Children push a picture card down into a toy robot's chest. This part is the chest cover and the front of that pocket. Datum: neck axis, heights from the floor, front is -y.

- Card: 50 x 70 x 0.6 mm, upright, foot at z = 53, in a track from y = -41.85 to -42.85. A guide behind, 53.2 mm wide, carries it.
- The picture must show. Sensors behind the card read a strip 19 to 23 mm from the middle and must stay hidden; the card must keep close to them.
- Head: starts at z = 126.5. Its face, from z = 135, reaches y = -41.5 and turns 25 degrees each way, which brings its edge out to about y = -49, so cards may have to lean forward on the way in.
- Neck: 45 mm across, turning.
- Torso: a recess 2.3 deep with a flat at y = -35, up to 34 mm each side and from z = 48 up.
- Screws from behind at (±29, 64) and (±29, 86), where the guide's feet end at y = -36.5, and at (±11, 115.4), seat y = -26.6.
- 100,000 a year.

The hard part is a slot that is narrow at the sensors yet lets a card lean past the face. I make it a funnel: 1 mm at z = 93.6, with the front wall opening upward at 7 degrees and the rear at 1.5. A blade from above forms it in the mould. With the head fully turned, leaning is not quite enough: about 10 mm into the narrow track the card stands nearly upright, and its corner must bend some 3 mm round the face, which thin card does easily.

It is moulded in ABS with a 2 mm wall, which sits within the 2.3 mm recess. The skin swells into a round-cornered pocket. Its window slopes in to 36 x 36.5 mm, which covers 7 mm of card at each side and so hides the sensor strip.

Two rails at x = ±23.8 keep the card's edges back toward the sensors. Two ramp ribs and a bevelled sill lead a bowed card past the window's frame instead of catching on it.

Six bosses take 2.3 mm screws from behind, so none shows. Left fully round, the four lower ones would clear the guide's edges by only 0.03 mm a side, less than mouldings this wide vary, so each has a flat on its inner side that leaves 0.2 mm. The neck opening is 45.6 mm wide and dips to the front as an ellipse.

The part in build123d (millimetres):

```python
"""Bib: the chest cover. The yoke named below is the matching cover on the robot's back, with its screws at the same x and z."""

import math
from bisect import bisect
from functools import cache
from build123d import *

COVER_WALL = 2
THIN = 1.5
RIB = 1.1
DRAFT = 0.6
PILOT_D = 1.84
BOSS_D = 4.8
DECK_Z = 36.4
EGG = ((44.4, 33), (46, 37), (48.3, 43.5), (50.2, 52), (51, 62), (51, 70), (50.2, 81), (47.6, 94), (42.6, 106), (36.5, 115.5), (32.2, 120.4), (26, 125.5), (21.5, 128.3))  # radius, height
TORSO_TOP = 125.5
BIB_EDGE, BIB_BOTTOM, BIB_FOOT = ((33.8, 66), (34, 80), (32.8, 103), (30.3, 121), (28.5, 131)), 47.8, 12
YOKE_BOTTOM, YOKE_EDGE = 112, ((30.3, 121), (28.5, 131))
RECESS, PANEL_Y = 2.3, -35  # the torso lies this deep under bib and yoke, and is flat behind the pocket
POCKET_HALF_W, POCKET_FRONT, POCKET_FULL, POCKET_BLEND = 33.5, 50.5, 6, 5
POCKET_Z, POCKET_UP, POCKET_DOWN = 78, (34, 6.5), (32, 5)  # its middle; height and fullness above and below
WINDOW_Z, WINDOW_OUT, WINDOW_IN = 74.5, (43.5, 42, 3.5), (36, 36.5, 2)
CARD_Z = 53
SLOT_W, SLOT_T, SLOT_Y = 50.8, 1, -42.35
POCKET_SEAM, WINDOW_ROUND = 0.3, 1  # the seam round the pocket's front, and the window's soft edge
FUNNEL_Z, FUNNEL_LEAN, FUNNEL_FLARE = 93.6, 7, 1.5  # the slot opens forward, so that a card leans clear of the face
RAMP_X, RAIL_X, SILL_RAMP = 8, 23.8, (1, 28)  # ribs and a bevel that lead the card past the window's frame
GUIDE_W, GUIDE_PLAY = 53.2, 0.2  # the card guide's width, and the gap from each edge to the bosses beside it
GUIDE_TOP = 107.2
GUIDE_SCREW_X = 29
GUIDE_SCREW_Z = (64, 86)
YOKE_SCREW, YOKE_BOSS_Y = (11, 115.4), 26.6
NECK_D = 45
NECKLINE = 28.5  # how far the bib's collar dips to the front
X, Y, Z = Vector(1, 0, 0), Vector(0, 1, 0), Vector(0, 0, 1)
SIDES = (1, -1)
FRONT = -1


def sin(degrees):
    return math.sin(math.radians(degrees))


def cos(degrees):
    return math.cos(math.radians(degrees))


def tan(degrees):
    return math.tan(math.radians(degrees))


def pairs(*points):
    return [(side * x, z) for x, z in points for side in SIDES]


def post(at, way, d, length, draft=DRAFT):
    """A round boss or core pin: d across at its free end, growing with the draft toward its root."""
    plane = Plane(at, z_dir=way)
    return Solid.make_cone(d / 2, d / 2 + length * tan(draft), length, plane) if draft else Solid.make_cylinder(d / 2, length, plane)


def pilot(at, way, length, d=PILOT_D):
    """The cored hole for a thread-forming screw, narrowing from its mouth."""
    return post(at, way, d, length, -DRAFT)


def rib(at, way, across, wide, thick, length, draft=DRAFT):
    """A rib or block: wide by thick at its free end, growing with the draft toward its root."""
    grow, normal = length * tan(draft), across.cross(way)
    plane = Plane(Vector(at) - across * wide / 2 - normal * thick / 2, x_dir=across, z_dir=normal)
    return Solid.make_wedge(wide, length, thick, -grow, -grow, wide + grow, thick + grow, plane)


def span(x0, x1, y0, y1, z0, z1):
    """A block between two limits on each axis."""
    return Solid.make_box(abs(x1 - x0), abs(y1 - y0), abs(z1 - z0), Plane((min(x0, x1), min(y0, y1), min(z0, z1))))


def rounded(plane, wide, high, corner):
    """A rectangle with round corners, as an outline on that plane."""
    outline = Wire.make_rect(wide, high)
    return plane * outline.fillet_2d(corner, outline.vertices())


def prism(points, half):
    """A bar along x, half as long to each side, from the corners (y, z) of its section."""
    return Solid.extrude(Face(Wire.make_polygon([(-half, y, z) for y, z in points])), X * 2 * half)


def within(skin, features):
    """Bosses and ribs, cut off where they would break through the skin."""
    return [solid for feature in features for solid in (feature & skin).solids()]


NECK_SEAT = TORSO_TOP - RECESS
SLOT_FRONT, SLOT_BACK = SLOT_Y - SLOT_T / 2, SLOT_Y + SLOT_T / 2
GUIDE_SCREWS = pairs(*[(GUIDE_SCREW_X, z) for z in GUIDE_SCREW_Z])


def level(side, top, bottom):
    """The room between two heights, closing in from the seam by the draft."""
    return rib((0, -side, (top + bottom) / 2), Y * side, X, 140, top - bottom + 2 * tan(DRAFT), 70, -DRAFT)


def bib_field(side, grow):
    """The outline of the bib (front) or the yoke (rear), drawn through the torso."""
    edge, bottom = (BIB_EDGE, BIB_BOTTOM) if side == FRONT else (YOKE_EDGE, YOKE_BOTTOM)
    outlines = []
    for y, more in ((-side, 0), (60 * side, 61 * tan(DRAFT))):
        out = grow + more
        left = [Vector(x + out, y, z) for x, z in edge]
        right = [Vector(-p.X, y, p.Z) for p in left]
        foot, rise = Vector(BIB_FOOT, y, bottom - out), (left[1] - left[0]).normalized()
        reach = (left[0].X - foot.X, left[0].Z - foot.Z)
        edges = [Edge.make_line(foot - X * 2 * BIB_FOOT, foot), Edge.make_line(left[-1], right[-1])]
        for hand, line in zip(SIDES, (left, right)):
            start, up = Vector(hand * foot.X, y, foot.Z), Vector(hand * rise.X, 0, rise.Z)
            edges += [Edge.make_bezier(start, start + X * hand * 0.7 * reach[0], line[0] - up * 0.7 * reach[1], line[0]), Edge.make_spline(line)]
        outlines.append(Wire(edges))
    return Solid.make_loft(outlines, ruled=True)


def yoke_cups(side, d, start):
    return [post((x, side * start, z), Y * side, d, 14) for x, z in pairs(YOKE_SCREW)]


def guide_room():
    """The card guide's room between the bosses, which cuts a flat on each; it narrows forward by the draft, to the full play at the guide's front."""
    wide = GUIDE_W + 2 * (GUIDE_PLAY + (PANEL_Y - SLOT_FRONT) * tan(DRAFT))
    return rib((0, PANEL_Y, sum(GUIDE_SCREW_Z) / 2), -Y, X, wide, 40, 20, -DRAFT)


@cache
def egg_line():
    curve = Edge.make_spline([(r, 0, z) for r, z in EGG])
    points = [curve @ (k / 400) for k in range(401)]
    return [p.Z for p in points], [p.X for p in points]


def bib_radius(angle, z):
    """The bib's skin: the egg, blended into the full, round-cornered block of the card pocket."""
    heights, radii = egg_line()
    k = bisect(heights, z)
    plain = radii[k - 1] + (radii[k] - radii[k - 1]) * (z - heights[k - 1]) / (heights[k] - heights[k - 1])
    high, full = POCKET_UP if z > POCKET_Z else POCKET_DOWN
    left = max(1 - (abs(z - POCKET_Z) / high) ** full, 0)
    block = (left / (abs(sin(angle) / POCKET_HALF_W) ** POCKET_FULL + abs(cos(angle) / POCKET_FRONT) ** POCKET_FULL)) ** (1 / POCKET_FULL)
    return max(plain, block) + max(POCKET_BLEND - abs(plain - block), 0) ** 2 / (4 * POCKET_BLEND)


@cache
def bib_skin(inset=0.0):
    """The bib's skin as a solid, that far under its surface: a loft through level sections."""
    rows, low, sections = 40, BIB_BOTTOM - 3 - inset, []
    for row in range(rows + 1):
        z = low + (TORSO_TOP + 0.5 - inset - low) * row / rows
        points = []
        for angle in range(-90, 91, 5):
            r = bib_radius(angle, z)
            if inset:  # the largest radius at which a ball of that radius stays under the skin
                near = [(a * inset / 4, b * inset / 4) for a in range(-3, 4) for b in range(-3, 4) if a * a + b * b < 16]
                r = min(bib_radius(angle + math.degrees(a / r), z + b) - math.sqrt(inset**2 - a * a - b * b) for a, b in near)
            points.append(Vector(r * sin(angle), -r * cos(angle), z))
        sections.append(Wire([Edge.make_spline(points, parameters=list(range(len(points)))), Edge.make_line(points[-1], points[0])]))
    return Solid.make_loft(sections) & level(FRONT, TORSO_TOP - inset, DECK_Z)


def window(grow, start):
    """The window's sloping cheeks, from y = start forward."""
    depth = -POCKET_FRONT - SLOT_FRONT
    outlines = []
    for y in (start, -POCKET_FRONT - 3):
        share = (y - SLOT_FRONT) / depth
        wide, high, corner = (a + (b - a) * share for a, b in zip(WINDOW_IN, WINDOW_OUT))
        outlines.append(rounded(Plane((0, y, WINDOW_Z), x_dir=X, z_dir=-Y), wide + 2 * grow, high + 2 * grow, corner + grow))
    return Solid.make_loft(outlines, ruled=True)


def card_slot():
    """A funnel: as narrow as the track at the window's frame, and open to the front at its mouth."""
    high, mean = 50, (tan(FUNNEL_LEAN) + tan(FUNNEL_FLARE)) / 2
    foot = Plane((0, SLOT_Y, FUNNEL_Z)) * Wire.make_rect(SLOT_W, SLOT_T)
    mouth = Plane((0, SLOT_Y + high * (tan(FUNNEL_FLARE) - mean), FUNNEL_Z + high)) * Wire.make_rect(SLOT_W + 2 * high * tan(FUNNEL_FLARE), SLOT_T + 2 * high * mean)
    return Solid.make_loft([foot, mouth], ruled=True)


def frame_bevels():
    """What is taken off the back of the window's frame, at its sill and on top, so that a bowed card slides past."""
    deep, angle = SILL_RAMP
    slope = (WINDOW_OUT[1] - WINDOW_IN[1]) / 2 / (POCKET_FRONT + SLOT_FRONT)
    sill, top = WINDOW_Z - WINDOW_IN[1] / 2 - deep * slope, WINDOW_Z + WINDOW_IN[1] / 2 + THIN
    bevels = []
    for z, forward, half in ((sill, deep, WINDOW_IN[0] / 2 - 0.5), (top + 0.4, 0.5, RAMP_X - RIB)):
        low = z - (forward + 0.3) / tan(angle)
        bevels.append(prism([(SLOT_FRONT - forward, z), (SLOT_FRONT + 0.3, low), (SLOT_FRONT + 0.3, z + 1), (SLOT_FRONT - forward, z + 1)], half))
    return bevels


def card_ribs():
    """Two rails that keep the card's edges before the sensors, and two ramps from the slot down to the window's frame."""
    ribs = [(x, CARD_Z + 3) for x in (RAIL_X, -RAIL_X)] + [(x, FUNNEL_Z - 0.1) for x in (RAMP_X, -RAMP_X)]
    return [rib((x, SLOT_FRONT, low + 30), -Y, X, RIB, 60, 10) for x, low in ribs]


def collar_hole(side):
    """Round behind the neck; an ellipse in front, which leaves a white collar."""
    r, plane = NECK_D / 2 + 0.3, Plane((0, 0, NECK_SEAT - 4))
    return Solid.extrude(Face(Wire(Edge.make_ellipse(r, NECKLINE, plane) if side == FRONT else Edge.make_circle(r, plane))), Z * 40)


def pocket_seam():
    """A fine notch, open to the front, from each end of the slot down the pocket's side."""
    floor = SLOT_BACK + POCKET_SEAM
    outline = (bib_skin(POCKET_SEAM) & span(-60, 60, floor, -60, 0, TORSO_TOP)).faces().filter_by(Plane.XZ).sort_by(Axis.Y)[-1]
    return [span(hand * SLOT_W / 2, hand * 40, floor, floor - 3, BIB_BOTTOM, GUIDE_TOP + 10).cut(Solid.extrude(outline, -Y * 3)) for hand in SIDES]


with BuildPart() as bib:
    add(bib_skin())
    add(bib_skin(COVER_WALL), mode=Mode.SUBTRACT)
    add(bib_field(FRONT, 0), mode=Mode.INTERSECT)
    bosses = [post((x, PANEL_Y - THIN, z), -Y, BOSS_D - 0.2, 14).cut(guide_room()) for x, z in GUIDE_SCREWS]
    add(within(bib_skin(0.8), [window(THIN, SLOT_FRONT), *card_ribs(), *bosses, *yoke_cups(FRONT, BOSS_D, YOKE_BOSS_Y)]))
    add(window(0, SLOT_FRONT + 1), mode=Mode.SUBTRACT)
    fillet(bib.faces().sort_by(SortBy.AREA)[-1].inner_wires()[0].edges(), WINDOW_ROUND)
    add([card_slot(), *frame_bevels(), collar_hole(FRONT)], mode=Mode.SUBTRACT)
    add(pocket_seam(), mode=Mode.SUBTRACT)
    add([pilot((x, PANEL_Y - THIN, z), -Y, 6.7) for x, z in GUIDE_SCREWS], mode=Mode.SUBTRACT)
    add([pilot((x, -YOKE_BOSS_Y, z), -Y, 5.4) for x, z in pairs(YOKE_SCREW)], mode=Mode.SUBTRACT)

result = bib.part
```
